- Last gear of a toy's lifting drive, and the sliding half of its overload clutch. 100,000 a year.
- Datum: the shaft's axis, with s = 0 at the face of the fixed clutch dog, s positive away from it.
- Dog: nylon, 27.4 mm across, with an 8.4 mm sleeve on which the gear rides. It has 12 face teeth between 9 and 13 mm radius, 1.2 mm high, with flanks 35 degrees from the face.
- The gear's own clutch face must lie at s = 1.4.
- Spring: 11.5 mm outside, seated on the gear at s = 3.7, pressing with 45 N.
- Driving pinion: 12 teeth, module 0.8, profile shift +0.3, 24 mm away, from s = -1.2 to 5.2. A larger wheel begins at 5.2.
- The gear must turn four times slower than the pinion.
- Slip comes at 0.6 N m, or 0.8 when dry.

Ratio and centre distance call for 48 teeth of module 0.8, shifted in by 0.3 to suit the pinion. At 0.8 N m each tooth sees 0.8/0.0192 = 42 N, so the rim takes a 4.7 mm face.

The rim reaches back over the dog's flange, which turns in a 2.4 mm deep recess. This keeps the clutch's teeth within the gear's width; of the flange, which is 2.4 mm thick, 1.4 mm stands out behind. The recess has about 16 mm radius against the flange's 13.7.

Twelve face teeth, 1.2 mm high, stand on the web and overlap the dog's by 1 mm. On overload the gear slides that far, to s = 4.7, and jumps a tooth. It stays 0.5 mm clear of the neighbouring wheel and in full mesh with the pinion.

The web is 2.3 mm thick and carries the spring on its flat side. The bore is 8.55 mm at its narrow end, free on the sleeve. Acetal is moulded for all of it, and slides on nylon even without grease.

The part in CadQuery (millimetres):

```python
"""Output gear. Rides on the dog's sleeve. Overloaded, it slides 1 mm against the spring and jumps a tooth.
z = 0 is the rim's back, at the brief's s = -1, so z = s + 1."""

import math
import cadquery as cq

CORE_DRAFT = 0.6
RUN = 0.15
SHIFT, BACKLASH = 0.3, 0.16  # profile shift and backlash in modules
LIFT_TEETH, LIFT_MODULES = 48, (0.5, 0.6, 0.8)
OUTPUT_X = (-8.7, -4)
JOURNAL = 8.4
CLUTCH_TEETH, CLUTCH_R, CLUTCH_H, CLUTCH_GAP, CLUTCH_X = 12, (9, 13), 1.2, 1.4, -7  # the gap lies between the two faces, about that x
CLUTCH_FLANK = 35  # from the face


def polar(r, angle, about=(0, 0)):
    return about[0] + r * math.cos(math.radians(angle)), about[1] + r * math.sin(math.radians(angle))


def teeth(module, count, height):
    """Involute spur teeth of 20 degrees; a pinion is shifted out and its wheel in. One tooth lies on +x."""
    shift, angle = -SHIFT, math.radians(20)
    pitch = module * count / 2
    base, tip, root = pitch * math.cos(angle), pitch + module * (1 + shift), pitch - module * (1.25 - shift)
    mid = (max(base, root) + tip) / 2

    def involute(r):
        a = math.acos(min(base / r, 1))
        return math.tan(a) - a

    def half(r):
        return math.degrees((math.pi / 2 + 2 * shift * math.tan(angle) - BACKLASH / 2) / count + involute(pitch) - involute(r))

    def at(k, r, side):
        return polar(r, 360 * k / count + side * half(r))

    profile = cq.Workplane("XY").moveTo(*at(0, root, -1))
    for k in range(count):
        if k:
            profile = profile.lineTo(*at(k, root, -1))
        profile = (
            profile.threePointArc(at(k, mid, -1), at(k, tip, -1))
            .lineTo(*at(k, tip, 1))
            .threePointArc(at(k, mid, 1), at(k, root, 1))
        )
    return profile.close().extrude(height)


def clutch_tooth(middle):
    """Face tooth on +x; about z = middle the teeth lie flank to flank with their mates."""
    def corner(side, r, up):
        angle = side * 90 / CLUTCH_TEETH
        return *polar(-side * (up + 0.02) / math.tan(math.radians(CLUTCH_FLANK)), angle + 90, polar(r, angle)), middle - up

    def section(up, less):
        inner, outer = CLUTCH_R[0] + less, CLUTCH_R[1] - less
        return [corner(side, r, up) for side, r in ((1, inner), (-1, inner), (-1, outer), (1, outer))]

    foot = section(-CLUTCH_GAP / 2 - 0.1, 0)
    crest = section(CLUTCH_H - CLUTCH_GAP / 2, 0.2)
    sides = [[foot[i - 1], foot[i], crest[i], crest[i - 1]] for i in range(4)]
    faces = [cq.Face.makeFromWires(cq.Wire.makePolygon(points, close=True)) for points in [foot, crest, *sides]]
    return cq.Workplane(obj=cq.Solid.makeSolid(cq.Shell.makeShell(faces)))


wide, middle, rim = OUTPUT_X[1] - OUTPUT_X[0], CLUTCH_X - OUTPUT_X[0], LIFT_MODULES[2] * (LIFT_TEETH / 2 - 4)
web = middle + CLUTCH_GAP / 2

recess = (
    cq.Workplane("XZ")
    .polyline([(0, 0), (0, web), (rim - 0.2, web), (rim, 0)])
    .close()
    .revolve(360, (0, 0, 0), (0, 1, 0))
)
gear = teeth(LIFT_MODULES[2], LIFT_TEETH, wide).cut(recess)

tooth = clutch_tooth(middle)
for k in range(CLUTCH_TEETH):
    gear = gear.union(tooth.rotate((0, 0, 0), (0, 0, 1), 360 * k / CLUTCH_TEETH))

# Cored hole from its mouth at the web, with a lead-in chamfer
bore, lead = (JOURNAL + RUN) / 2, 0.3
mouth = bore + (wide - web) * math.tan(math.radians(CORE_DRAFT))
gear = gear.cut(cq.Workplane(obj=cq.Solid.makeCone(mouth, bore, wide - web, cq.Vector(0, 0, web))))
gear = gear.cut(cq.Workplane(obj=cq.Solid.makeCone(mouth + lead, mouth - 0.2, lead + 0.2, cq.Vector(0, 0, web))))

result = gear
```
